We need an arm that carries equipment beside the machine's spine, a steel tube 300 mm wide. Measure from the spine's middle plane.

Five arms go under the spine and hold the fuel tank, oil tank and electrical cabinet. One lies on top and holds the seat deck, whose underside is 50 mm above the spine. All six must be the same part.

Vertical M8 bolts pass through the four arms of the oil tank and cabinet at 450 and 590 mm. They run inside steel sleeves of 16 mm outside diameter, which are welded in.

Worst load: 1.4 kN down at the free end, about 620 mm out, from an operator stepping on the deck. The arms see rain, slurry and road shocks. We build 60 machines a year, so 360 arms.

The deck fixes the height at 50 mm, so I take a 60 × 50 × 5 rectangular tube in S355. A tube resists the twist of an off-centre tank better than a flat bar or an angle, and it only needs sawing and drilling.

It is 770 mm long. That lets it lie across the full 300 mm of the spine and be welded at both edges, then reach 620 mm from the middle, 30 mm past the outer bolt.

The free end stands 470 mm beyond the spine's side. With the tube's rounded corners counted, the root bends to 1400 N × 470 mm / 12 850 mm³ = 51 MPa, far below the steel's 355.

Two 16.1 mm holes go straight through both walls at 450 and 590 mm, drilled in a jig. They take the 16 mm sleeves with just enough play to slide in before welding. The arms of the fuel tank and seat have the same holes and leave them empty, which keeps all six alike.

The model, in FreeCAD:

```python
"""Short outrigger."""

import FreeCAD as App
import Part
from FreeCAD import Vector

HOUSING_W = 300
OUTRIGGER_W, OUTRIGGER_H, OUTRIGGER_WALL, OUTRIGGER_Y = 60, 50, 5, 620
OUTRIGGER_BOLTS_Y = (-450, -590)
CRUSH_D = 16
DOWN = Vector(0, 0, -1)


def rounded_box(w, h, radius, length):
    """A bar along y from the origin, with its long edges rounded."""
    box = Part.makeBox(w, length, h, Vector(-w / 2, 0, -h / 2))
    long_edges = [e for e in box.Edges if abs(e.CenterOfMass.y - length / 2) < 0.001
                  and e.BoundBox.YLength > length / 2]
    return box.makeFillet(radius, long_edges)


def drill(shape, d, depth, way, *spots):
    return shape.cut([Part.makeCylinder(d / 2, depth, spot, way) for spot in spots])


def box_tube(w, h, wall, length):
    outer = rounded_box(w, h, 2 * wall, length)
    inner = rounded_box(w - 2 * wall, h - 2 * wall, wall, length)
    return outer.cut(inner)


tube = box_tube(OUTRIGGER_W, OUTRIGGER_H, OUTRIGGER_WALL, OUTRIGGER_Y + HOUSING_W / 2)
tube = tube.translated(Vector(0, -OUTRIGGER_Y, 0))
tube = drill(tube, CRUSH_D + 0.1, OUTRIGGER_H, DOWN, *[Vector(0, y, OUTRIGGER_H / 2) for y in OUTRIGGER_BOLTS_Y])

result = tube
Part.show(result)
```
